An operator lifts a full cassette of 117 N by two equal folding handles that meet as one grip; 1,200 handles are made a year. Each turns on two 3 mm pins in a recessed bridge. Measured in mm from the pins' axis and the bridge's middle line, the legs run in channels from 38.5 to 49.5 either side of the line, with a floor 4 below the axis and openings 20 × 10 under the pins; the bridge's top is 5 above the axis, and the folded handle must not stand over it. Fingers can grasp the cross bar where the recess is open, 80 to 108 out from the axis and 39 wide along the middle line. The other handle's axis is 120 away, and each must bear its share three times over, at 15 to 60 °C, in gloved hands.

A bent rod gives a smooth grip without joints, and 304 stainless can be polished and needs no coating that gloves would wear off. Rod of 8 mm lies on the floor and ends 1 mm below the bridge's top.

The legs are 87 mm apart, inside their channels. The cross bar is 94 mm from the axis, in the middle of the open gap, with 10 mm free on each side. Raised, the two bars touch 75 mm above the axis, where the legs lean at 53°. Each handle then pulls 58.5 / sin 53° = 73 N, and 73 × 87 / 4 over 50 mm³ gives 32 MPa, about a sixth of the yield strength.

The bends have a 12 mm radius, far from the holes. The holes are 3.2 mm, drilled through both legs in line so that the handle turns freely. The legs run 6 mm past them, which leaves 4.4 mm of metal, and their ends are chamfered 0.5 mm.

CAD program (FreeCAD, mm):

```python
"""Handle. Hinged about y; it lies toward +x."""

import math

import FreeCAD as App
import Part
from FreeCAD import Vector

ROD_D, HANDLE_W, HANDLE_REACH, HANDLE_BEND, HANDLE_TAIL = 8, 87, 94, 12, 6
HANDLE_CHAMFER = 0.5
HINGE_HOLE = 3.2

w = HANDLE_W / 2
bend_x = HANDLE_REACH - HANDLE_BEND
bend_y = w - HANDLE_BEND
bend_mid = HANDLE_BEND * math.sqrt(0.5)

path = Part.Wire([
    Part.LineSegment(Vector(-HANDLE_TAIL, -w, 0), Vector(bend_x, -w, 0)).toShape(),
    Part.Arc(
        Vector(bend_x, -w, 0),
        Vector(bend_x + bend_mid, -bend_y - bend_mid, 0),
        Vector(HANDLE_REACH, -bend_y, 0),
    ).toShape(),
    Part.LineSegment(Vector(HANDLE_REACH, -bend_y, 0), Vector(HANDLE_REACH, bend_y, 0)).toShape(),
    Part.Arc(
        Vector(HANDLE_REACH, bend_y, 0),
        Vector(bend_x + bend_mid, bend_y + bend_mid, 0),
        Vector(bend_x, w, 0),
    ).toShape(),
    Part.LineSegment(Vector(bend_x, w, 0), Vector(-HANDLE_TAIL, w, 0)).toShape(),
])
profile = Part.Wire([Part.makeCircle(ROD_D / 2, Vector(-HANDLE_TAIL, -w, 0), Vector(1, 0, 0))])
handle = path.makePipeShell([profile], True, False)

end_edges = [e for e in handle.Edges if abs(e.CenterOfMass.x + HANDLE_TAIL) < 0.001]
handle = handle.makeChamfer(HANDLE_CHAMFER, end_edges)

hinge_hole = Part.makeCylinder(HINGE_HOLE / 2, 2 * HANDLE_W, Vector(0, -HANDLE_W, 0), Vector(0, 1, 0))
handle = handle.cut(hinge_hole)

result = handle
Part.show(result)
```
